Buyers take their drink from a vending machine through this frame, which links a window in the steel front to a turning drum behind.

Datum: the middle of the window, on the front's outer face.

- Window: 112 x 234 mm, corner radius 12, through 3.04 mm of sheet.
- Two M4 studs stand on the sheet's rear, 125 mm above and below the middle.
- Drum: upright, radius 60 mm at its foot and slightly less above, axis 111 mm behind the face. It must turn freely.
- Drinks stand on the drum's floor, 116 mm below the middle; they are up to 66 mm across and 215 mm high.
- A locking bar slides past, 60.6 mm to one side of the middle.
- Hands, spilled drink and cold, damp air; no sharp edge, no screw on the face.
- 1,000 a year.

A funnel with a flange makes one moulding of the whole surround. I choose black ABS, which is tough when cold and leaves the mould with a finished face.

The funnel fits the window with 0.2 mm all round and narrows to the rear, which guides the hand and also frees the core. Its sill and top are cut to a 61 mm radius about the drum's axis, so the sill follows the drum 1 mm away; at the top the drum has narrowed to a radius of 57.7 mm, which leaves 3.3 mm. The side walls end about 6 mm from it. There the funnel is still 91 mm wide, for a 66 mm drink. The narrowing leaves a sill about 10 mm above the drum's floor, so a 215 mm bottle has to be leaned out.

The flange bears on the sheet from behind. It is 120 mm wide, which passes the locking bar by 0.6 mm, and 264 mm high, to take in both studs in 4.5 mm holes. Flange and walls are 2.5 mm, so the moulding cools evenly.

Square edges would miss the need for no sharp edge. The worst would be the sill's rear edge, an 80° corner that hands reach over. So the edges round the funnel's front and rear openings have a radius of 0.5 mm. Where the drum's cut meets the funnel's rear end, a radius of 3 mm takes off the kink, and the rounding runs on without a break. The halves of the mould meet on the rounding of the rear opening, so any flash there must be trimmed off.

CAD program (CadQuery, mm):

```python
"""Port bezel."""

import cadquery as cq

SKIN = 1.52
WALL = 2.5  # of mouldings
PORT = (112, 234, 12, 1002)
INSIDE = 2 * SKIN  # behind fascia and backing
PORT_STUDS = [(0, -125), (0, 125)]
DRUM_Y = 111
DRUM_R = 60
FUNNEL = 64
EDGE = 0.5  # radius of the edges round both openings
KINK = 3  # radius where the drum's cut meets the funnel's end


def port_funnel(inset, lip):
    """Its lip draws in by so much toward the fascia's face."""
    w, h, r, _ = PORT
    sections = [
        cq.Sketch()
        .rect(w - 2 * (inset + less), h - 2 * (inset + less * 1.4))
        .vertices()
        .fillet(r - inset)
        .moved(cq.Location(cq.Vector(0, 0, z)))
        for z, less in ((0, lip), (-INSIDE, 0), (-FUNNEL, 7.5))
    ]
    return cq.Workplane("XY").placeSketch(*sections).loft(ruled=True)


flange = (
    cq.Workplane("XY", origin=(0, 0, -INSIDE))
    .rect(PORT[0] + 8, PORT[1] + 30)
    .extrude(-WALL)
    .edges("|Z")
    .fillet(6)
)
drum = (
    cq.Workplane("XZ", origin=(0, 0, -DRUM_Y))
    .circle(DRUM_R + 1)
    .extrude(PORT[1], both=True)
)
studs = cq.Workplane("XY").pushPoints(PORT_STUDS).circle(4.5 / 2).extrude(6, both=True)

bezel = (
    port_funnel(0.2, 0.1)
    .union(flange)
    .cut(port_funnel(0.2 + WALL, -0.4))
    .cut(drum)  # follows the drum
    .cut(studs)
    .faces("%CYLINDER")
    .edges("|Y")
    .fillet(KINK)
    .faces("<Z or >Z")
    .edges("not |Y")  # the rounding runs on along the sides, the sill and the top
    .fillet(EDGE)
)

result = bezel
```
